Design the pinion that steers one wheel of a robot. It drives a 54-tooth gear of module 1, 20°, at 37.5 mm between centres; the gear's teeth lie 1 to 9 mm above the lower bush's face, the datum. Two bronze bushes with 12 H7 bores carry the pinion: one runs from 0 down to -12, the other from 12 up to 18. A gear motor's shaft comes from above and ends at 5. It is 8 mm across, 7 over its flat, and the flat reaches up to 17. The shaft must carry torque only, no side load. The worst case is 15 N m at the gear, where a clutch slips. The pinion turns about ±245°, greased, in a closed housing. The yearly need is 400.

The centre distance fixes the teeth: 2 x 37.5 - 54 = 21. At the slip, 15 / 0.027 = 556 N acts along the pitch circle, or 590 N on the tooth's flank. On an 8 mm face that bends the tooth with roughly 210 MPa, so the piece is C45, turned, hobbed and hardened.

The journals are ground to 11.97 mm and take the whole side force, about 300 N each. That presses the lower bush with 3.3 MPa and the shorter upper one with 6.1. The D-shaped bore is 8.1 mm wide and loose on the shaft, so the motor feels torque alone.

Collars 15 mm across keep the teeth between the bushes, with 0.4 mm of end float. They lie below the 18.5 mm root, so the hob runs out freely. The wall between bore and journal is 1.9 mm.

The shaft's flat, which ends at 17, limits the pinion's length at the top. Its upper end stands at 16.5 and rises to 16.8 when the upper collar meets its bush, which leaves 0.2 mm free. An end only 0.3 mm higher would rise to 17.1 and push on the motor's shaft.

CAD program (build123d, mm):

```python
"""Steering pinion, at its height in the robot: the brief's datum, the lower bush's face, lies at z = 339."""

import math
from build123d import *

LID_Z = 351
STEER_MODULE = 1
PINION_TEETH = 21
BACKLASH = 0.08
TEETH_Z = (340, 348)
PINION_TIP = STEER_MODULE * (PINION_TEETH + 2) / 2
JOURNAL, PINION_ENDS, PINION_COLLAR = 5.985, (331, LID_Z + 4.5), (7.5, 339.1, LID_Z - 0.3)  # the collars' radius, and their faces between the bushes; lifted by 0.3, the upper end stays 0.2 below the end of the shaft's flat
PINION_OUT = [(5.5, PINION_ENDS[0]), (JOURNAL, PINION_ENDS[0] + 0.5), (JOURNAL, PINION_COLLAR[1]), PINION_COLLAR[:2], (PINION_COLLAR[0], TEETH_Z[0] - 0.6), (PINION_COLLAR[0] + 0.6, TEETH_Z[0]),
              (PINION_TIP, TEETH_Z[0]), (PINION_TIP, TEETH_Z[1]), (PINION_COLLAR[0] + 0.6, TEETH_Z[1]), (PINION_COLLAR[0], TEETH_Z[1] + 0.6), PINION_COLLAR[::2], (JOURNAL, PINION_COLLAR[2]),
              (JOURNAL, PINION_ENDS[1] - 0.5), (5.5, PINION_ENDS[1])]
PINION_BORE, PINION_FLAT = 8.1, 3.04  # it floats on the motor's D shaft, 8 across and 7 over the flat
CUT = Mode.SUBTRACT


def outline(points, plane=Plane.XY, radius=0):
    with BuildSketch(plane) as sketch:
        with BuildLine():
            Polyline(*points, close=True)
        make_face()
        if radius:
            fillet(sketch.vertices(), radius)
    return sketch.sketch


def half_section(outer, inner):
    """A turned piece's section: outer and inner are (radius, z) with z rising; a number as inner is a plain bore's diameter."""
    if not isinstance(inner, list):
        inner = [(inner / 2, outer[0][1]), (inner / 2, outer[-1][1])]
    return outline([*outer, *reversed(inner)], Plane.XZ)


def teeth(module, count, backlash, z):
    """Section of an involute gear, 20 degrees, with a tooth on +x."""
    pitch = module * count / 2
    base, root, tip = pitch * math.cos(math.radians(20)), pitch - 1.25 * module, pitch + module
    involute = lambda r: math.tan(a := math.acos(min(base / r, 1))) - a
    half = lambda r: (math.pi * module / 2 - backlash) / (2 * pitch) + involute(pitch) - involute(r)
    at = lambda r, a: (r * math.cos(a), r * math.sin(a))
    step = 2 * math.pi / count
    with BuildSketch(Plane.XY.offset(z)) as sketch:
        with BuildLine():
            for a in [k * step for k in range(count)]:
                for s in (-1, 1):
                    ThreePointArc(*[at(r, a + s * half(r)) for r in (root, pitch, tip)])
                ThreePointArc(*[at(tip, a + s * half(tip)) for s in (-1, 0, 1)])
                Line(at(root, a + half(root)), at(root, a + step - half(root)))
        make_face()
    return sketch.sketch


with BuildPart() as pinion:
    extrude(teeth(STEER_MODULE, PINION_TEETH, BACKLASH, TEETH_Z[0]), TEETH_Z[1] - TEETH_Z[0], dir=(0, 0, 1))
    revolve(half_section([*PINION_OUT[:6], *PINION_OUT[8:]], 0), Axis.Z)
    with BuildSketch():
        Circle(PINION_BORE / 2)
        with Locations((PINION_FLAT, 0)):
            Rectangle(2, PINION_BORE, align=(Align.MIN, Align.CENTER), mode=CUT)
    extrude(amount=PINION_ENDS[1], mode=CUT)

result = pinion.part
```
